Service crews reach a robot's fuses and controller through this cover, which also carries the cooling fans. 200 a year.

Datum: midway between the two openings in the rear bulkhead; y sideways, z up.
- The bulkhead has two openings 192 × 82, centred at z ±55, and ten M4 threads: y ±109 at z ±107 and ±36, one at (0, -107) and one at (12, 107).
- A foam gasket lies between, held at 2 mm by spacers 8 across at the screws.
- Two fans, 60 square and 25 deep with a 57 bore, sit outside at (±60, 50). Each is held by M4 screws at two opposite corners of a 50 mm square, driven from outside.
- A cable bundle passes at (0, 46) in a grommet for a 20 hole and a 3 mm panel.
- Room: 124 downward, 140 upward, 190 each side; but below z = -90 the bulkhead reaches only 125 each side.
- It must not go on upside down. Sheltered, but damp.

A flat cover with many holes is quickest as laser-cut sheet, with nothing to bend. I take 5052 aluminium, which stands damp, in 3 mm, because the grommet's groove is made for that panel.

The plate is 240 × 236. That leaves 11 mm from the screw rows to the edges, enough for the 8 mm spacers and a band of foam outside them. Screws stand 71 to 72 apart at the sides and at most 121 along the top.

The upper middle hole sits 12 off centre and the lower one does not, so an inverted door will not take all its screws.

The two 57 holes match the fans' bores, so the sheet takes none of the air's way. Each fan gets two 5.4 holes for clinched M4 nuts: the crew changes a fan from outside, without opening the door or holding a nut behind it.

The part in CadQuery (millimetres):

```python
"""Rear door. Carries the fans, and opens on the fuses and contactors through the lower opening, and on the controller board through the upper one.

Drawn flat: x is the brief's y, y is its z, and z points outward from the face on the gasket.
REAR_DOOR_Z, FAN_AT and BULKHEAD_HOLE_Z give heights over the ground; the brief's datum lies at 354.
"""

import cadquery as cq

SHEET = 3
REAR_DOOR_SIZE = (240, 236)
REAR_DOOR_Z = 354
REAR_DOOR_HOLES = [*[(y, z) for y in (-109, 109) for z in (-107, -36, 36, 107)], (0, -107), (12, 107)]  # uneven: the door fits one way up only
FAN = 60
FAN_P = 50
FAN_AT = [(y, 404) for y in (-60, 60)]
GROMMET = 20
BULKHEAD_HOLE_Z = 400
CLEAR = {3: 3.4, 4: 4.5, 5: 5.5, 6: 6.6, 8: 9}
CLINCH = {4: (7.9, 2, 5.4), 5: (8.7, 2, 6.4), 6: (11, 4, 8.7)}  # body, height, hole


def corners(length, width, x=0, y=0):
    return [(x + a * length / 2, y + b * width / 2) for a in (-1, 1) for b in (-1, 1)]


FAN_HOLES = [(y, z - REAR_DOOR_Z) for y, z in FAN_AT]
FAN_SCREWS = [p for y, z in FAN_HOLES for p in corners(FAN_P, FAN_P, y, z)[::3]]

door = (
    cq.Workplane("XY")
    .box(*REAR_DOOR_SIZE, SHEET, centered=(True, True, False))
    .edges("|Z")
    .fillet(6)
    .faces(">Z")
    .workplane(origin=(0, 0, SHEET))
    .pushPoints(REAR_DOOR_HOLES)
    .hole(CLEAR[4])
    .pushPoints(FAN_HOLES)
    .hole(FAN - 3)
    .pushPoints(FAN_SCREWS)
    .hole(CLINCH[4][2])
    .pushPoints([(0, BULKHEAD_HOLE_Z - REAR_DOOR_Z)])
    .hole(GROMMET)
)

result = door
```
